- Joins an upright post to the side of a belt conveyor: one at the deck's rail, one at the guard above it.
- Datum: the mounting face, which is a 4 mm mild steel rail at one place and a 2 mm stainless guard at the other.
- Post: 30 square tube, near face 42.5 from the datum. Two M4 × 6 screws come through its 2 mm wall, 20 above and below the clip's middle.
- The rail is a channel with 94 of flat height inside.
- Linen leans on a guard with 80 N in a hard stop; each guard has two posts.
- Wet linen close by, so no rust.
- Supply 1,920 a year.

A Z shape bridges the 42.5 mm with one strip: the foot lies flat on rail or guard, and the top lies flat behind the post. The foot starts 12 mm to one side of the post, so it stays open to the welding torch.

Stainless 304 welds to the guard and needs no coating near the linen; with a suitable filler it also welds to the mild steel rail. One clip then serves both places.

The load is small, so the screws set the thickness. They have 6 − 2 = 4 mm left beyond the post's wall, and a 4 mm strip uses it all: 5.7 turns of M4. The top is 30 wide, as the post is. The length of 60 leaves 8 mm beyond each hole and fits the rail's flat. It is laser-cut, bent twice and tapped.

The model, in CadQuery:

```python
"""Guard clip. A Z: its foot is welded to guard or rail, and its top lies behind the post, whose middle is x = 0."""

import cadquery as cq

FOLDED_T = 4
POST_W = 30
CLIP_L = 60
CLIP_H = 42.5
CLIP_SCREW = 20
BOTH = (-1, 1)


t = FOLDED_T
part = (
    cq.Workplane("XZ")
    .moveTo(-52, 0)
    .lineTo(-POST_W / 2 - 3 * t, 0)
    .tangentArcPoint((2 * t, 2 * t))
    .lineTo(-POST_W / 2 - t, CLIP_H - 2 * t)
    .tangentArcPoint((t, t))
    .lineTo(POST_W / 2, CLIP_H - t)
    .lineTo(POST_W / 2, CLIP_H)
    .lineTo(-POST_W / 2, CLIP_H)
    .tangentArcPoint((-2 * t, -2 * t))
    .lineTo(-POST_W / 2 - 2 * t, 2 * t)
    .tangentArcPoint((-t, -t))
    .lineTo(-52, t)
    .close()
    .extrude(CLIP_L / 2, both=True)
)

result = (
    part.faces(">Z")
    .workplane(origin=(0, 0, CLIP_H))
    .pushPoints([(0, k * CLIP_SCREW) for k in BOTH])
    .hole(4)
)
```
